The first joint of a robot's arm stands on a plate that rides up and down the robot's side, within reach of staff. It needs a cover; 80 a year. Heights are from the plate's face, diameters about the joint's axis.

- Joint: a flange of 75 mm diameter with screw heads up to 7 mm high, then a body of 62 mm up to 57 mm. The cover goes on after the joint is screwed down, from the arm's end.
- The arm's shoulder turns above it. Its shell is 82 mm in diameter and starts at 58 mm; the cover should look like its continuation and must not touch it.
- The plate has four M3 threads on a 94 mm circle, at 45 degrees to its edges.
- It takes knocks and leaning hands, but none of the arm's load.
- The plate's nearest edge is 48 mm from the axis.

The cover is a cup over the joint, 82 mm outside to match the shoulder's shell. I have it sintered in PA12 and sprayed: at 80 a year it needs no tool, and cup and feet come out as one.

Inside it is 77 mm, which clears the flange by 1 mm all round and leaves a 2.5 mm wall. The cup ends at 55.5 mm, 2.5 mm short of the turning shell, with a chamfered rim. Its end wall is 2 mm thick and closes in to a 63 mm hole, half a millimetre clear of the joint's body, so that little can fall in.

The screws lie outside the cup, since the joint's flange fills the inside. Four round feet, 10 mm wide and 5 mm thick, reach out to the 94 mm circle. At 45 degrees they end about 38 mm from the axis toward each edge, well within the plate.

The part in CadQuery (millimetres):

```python
"""J1 cover. z = 0 is where the shoulder's shell starts, 58 mm above the plate's face."""

import cadquery as cq

CLEAR = {2.5: 2.9, 3: 3.4, 4: 4.5, 5: 5.5, 6: 6.6}  # ISO 273 medium
SKIN = 2  # end wall; the side wall is 0.5 thicker
CARRIAGE_EARS = 47
LARGE_BODY = 62
JOINT_SEAT = -58
J1_COVER = 82


def rod(d, z0, z1):
    return cq.Workplane("XY", origin=(0, 0, z0)).circle(d / 2).extrude(z1 - z0)


ears = (
    cq.Workplane("XY", origin=(0, 0, JOINT_SEAT))
    .polarArray(CARRIAGE_EARS, 45, 360, 4)
    .circle(10 / 2)
    .extrude(5)
    .polarArray(CARRIAGE_EARS - 9 / 2, 45, 360, 4)
    .rect(9, 10)
    .extrude(5)
    .polarArray(CARRIAGE_EARS, 45, 360, 4)
    .circle(CLEAR[3] / 2)
    .cutBlind(5)
)

result = (
    rod(J1_COVER, JOINT_SEAT, -2.5)
    .faces(">Z")
    .edges()
    .chamfer(1.5)
    .union(ears)
    .cut(rod(J1_COVER - 2 * SKIN - 1, JOINT_SEAT, -2.5 - SKIN))
    .cut(rod(LARGE_BODY + 1, -6, 0))
)
```
